- What it does: hangs one side of a drone's battery floor from the deck, and carries a guide rail for the pack.
- Datum: x from the pack's middle plane, y from its centre towards the rear, z from the deck's top face.
- Deck: opening edge at x = 104 to 105 and y = ±55. Screws of 4.2 mm at x = 116, y = ±35. On one side of the drone a battery hook adds two at y = ±8.
- Pack: 196 mm wide, 9.5 kg, slides in from above.
- Floor plate: underside at z = −202; M4 screws at x = 83, y = ±14. The pack's weight enters at x = 78.
- Guide rail on the inner face, on both sides of the drone at y = +38: 3.5 mm screws at z = −173 and −68.
- Load: 3 g landing, 140 N down on each side.
- Wet and dusty; 4,000 a year, two to a drone.

A strip with two folds does the whole job: a lip on the deck, an upright beside the pack and a foot under the floor. I laser-cut it from 2 mm 5052, which folds at a 2 mm inside radius, and anodise it.

The upright's inner face stands at x = 99, 1 mm clear of the pack. The strip is 96 mm wide and passes the 110 mm opening.

The load acts 22 mm from the upright's middle. The weakest section is at the upper rail holes, beside a window, where 28.6 mm of width is left: if the upright took the whole moment, 140 × 22 / 19 mm³ = 162 MPa, under the sheet's yield of about 190. The folds keep the full 96 mm and would see 48 MPa.

Both sides use the same piece, one of them turned round. That is why it has rail holes at y = +38 and −38, and the hook's holes even where no hook sits. Two windows of 60 × 50 mm lighten the upright.

CAD program (build123d, mm):

```python
"""Battery cheek. Here z = 0 is the middle of the foot's thickness, 203 mm below the deck's top face; x and y are as in the brief."""

import math
from build123d import *

DRAFT = 1.0
BELLY = 519
BODY_H = 55
DECK = BELLY + BODY_H
BATTERY_BAY = (104, 108, 218)
SCREW_HOLE_D = 4.5
BOX_SCREWS = ((116, 128), (116, 198))
HOOK_SCREWS = ((-116, 155), (-116, 171))
PAD_T = 4
BATTERY, BATTERY_Z, BOX_T, BOX_W = (196, 104, 284), 378, 2, 96
BATTERY_Y = (BATTERY_BAY[1] + BATTERY_BAY[2]) / 2
GUIDE_Y = 38
GUIDE_SCREWS = (30, 135)


def sin(angle):
    return math.sin(math.radians(angle))


def tan(angle):
    return math.tan(math.radians(angle))


def both(points):
    """The points and their images across the centre line."""
    return [(side * x, *rest) for x, *rest in points for side in (1, -1)]


def rectangle(x0, x1, y0, y1, r=0):
    return [(x0, y0, r), (x1, y0, r), (x1, y1, r), (x0, y1, r)]


def corners(points):
    """Each corner (x, y, radius) of a closed outline, with the ways to the one before and the one after."""
    at = [Vector(p[0], p[1]) for p in points]
    for k, p in enumerate(points):
        yield at[k], (at[k - 1] - at[k]).normalized(), (at[(k + 1) % len(at)] - at[k]).normalized(), p[2] if len(p) > 2 else 0


def inset(points, by):
    """A counter-clockwise outline moved inward."""
    moved = []
    for at, back, on, r in corners(points):
        turn = on.cross(back).Z
        at += (back + on) * (by / turn)
        moved.append((at.X, at.Y, r and max(r - math.copysign(1, turn) * by, 0.5)))
    return moved


def plan(points, on=Plane.XY):
    """A face from corners (x, y, radius), on a plane or at a height."""
    ends, edges = [], []
    for at, back, ahead, r in corners(points):
        half = back.get_angle(ahead) / 2
        ends.append((at + back * (r / tan(half)), at + ahead * (r / tan(half))))
        if r:
            edges.append(Edge.make_three_point_arc(ends[-1][0], at + (back + ahead).normalized() * (r / sin(half) - r), ends[-1][1]))
    edges += [Edge.make_line(a[1], b[0]) for a, b in zip(ends, ends[1:] + ends[:1]) if (a[1] - b[0]).length > 1e-6]
    return (on if isinstance(on, Plane) else Plane.XY.offset(on)).location * Face(Wire(edges))


def slab(points, z0, z1, draft=DRAFT, on=Plane.XY):
    """The outline at z0, drawn to z1 and narrowing by the draft."""
    far = inset(points, abs(z1 - z0) * tan(draft))
    if not draft:
        return Solid.extrude(plan(points, on.offset(z0)), on.z_dir * (z1 - z0))
    return Solid.make_loft([plan(points, on.offset(z0)).outer_wire(), plan(far, on.offset(z1)).outer_wire()], ruled=True)


def rod(a, b, d, d_end=None):
    a, b = Vector(a), Vector(b)
    base = Plane(a, z_dir=b - a)
    return Solid.make_cone(d / 2, d_end / 2, (b - a).length, base) if d_end and d_end != d else Solid.make_cylinder(d / 2, (b - a).length, base)


def post(x, y, z0, z1, d, draft=0.0):
    """An upright boss or hole, d across at z0, narrowing by the draft."""
    return rod((x, y, z0), (x, y, z1), d, d - 2 * abs(z1 - z0) * tan(draft))


CUT = Mode.SUBTRACT


def bent(middle, t, y0, y1):
    """Sheet along this middle line (x, z), bent at one thickness inside, from y0 to y1."""
    at = [Vector(*p) for p in middle]
    ways = [(b - a).normalized() for a, b in zip(at, at[1:])]
    sides = {1: [], -1: []}
    for k, p in enumerate(at):
        a, b = ways[max(k - 1, 0)], ways[min(k, len(ways) - 1)]
        out = Vector(0, 0, 1).cross(a + b) / (1 + a.dot(b))
        for side in sides:
            q = p + out * (side * t / 2)
            sides[side].append((q.X, q.Y, 0 if a == b else t if side * a.cross(b).Z > 0 else 2 * t))
    return slab(sides[-1] + sides[1][::-1], -y1, -y0, 0, Plane.XZ)


BOX_X, BOX_H, BOX_LIP, BOX_FOOT = BATTERY[0] / 2 + 1 + BOX_T / 2, DECK + 2 * BOX_T + PAD_T - BATTERY_Z, 126, 72
CHEEK_LINE = [(BOX_FOOT, 0), (BOX_X, 0), (BOX_X, BOX_H), (BOX_LIP, BOX_H)]
BOX_WINDOWS = [rectangle(-30, 30, z0, z1, 8) for z0, z1 in ((28, 78), (94, 144))]
FLOOR_SCREWS = (83, 14)
LIP_HOLES, GUIDE_HOLES = [*BOX_SCREWS, *((-x, y) for x, y in HOOK_SCREWS)], both([(GUIDE_Y, z) for z in GUIDE_SCREWS])

with BuildPart() as cheek:
    add(bent(CHEEK_LINE, BOX_T, -BOX_W / 2, BOX_W / 2))
    add([slab(window, 0, BOX_LIP, 0, Plane.YZ) for window in BOX_WINDOWS], mode=CUT)
    add([post(x, y - BATTERY_Y, BOX_H - 2, BOX_H + 2, SCREW_HOLE_D) for x, y in LIP_HOLES] + [post(FLOOR_SCREWS[0], side * FLOOR_SCREWS[1], -2, 2, SCREW_HOLE_D) for side in (1, -1)], mode=CUT)
    add([rod((BOX_X - 2, y, z), (BOX_X + 2, y, z), 3.7) for y, z in GUIDE_HOLES], mode=CUT)

result = cheek.part
```
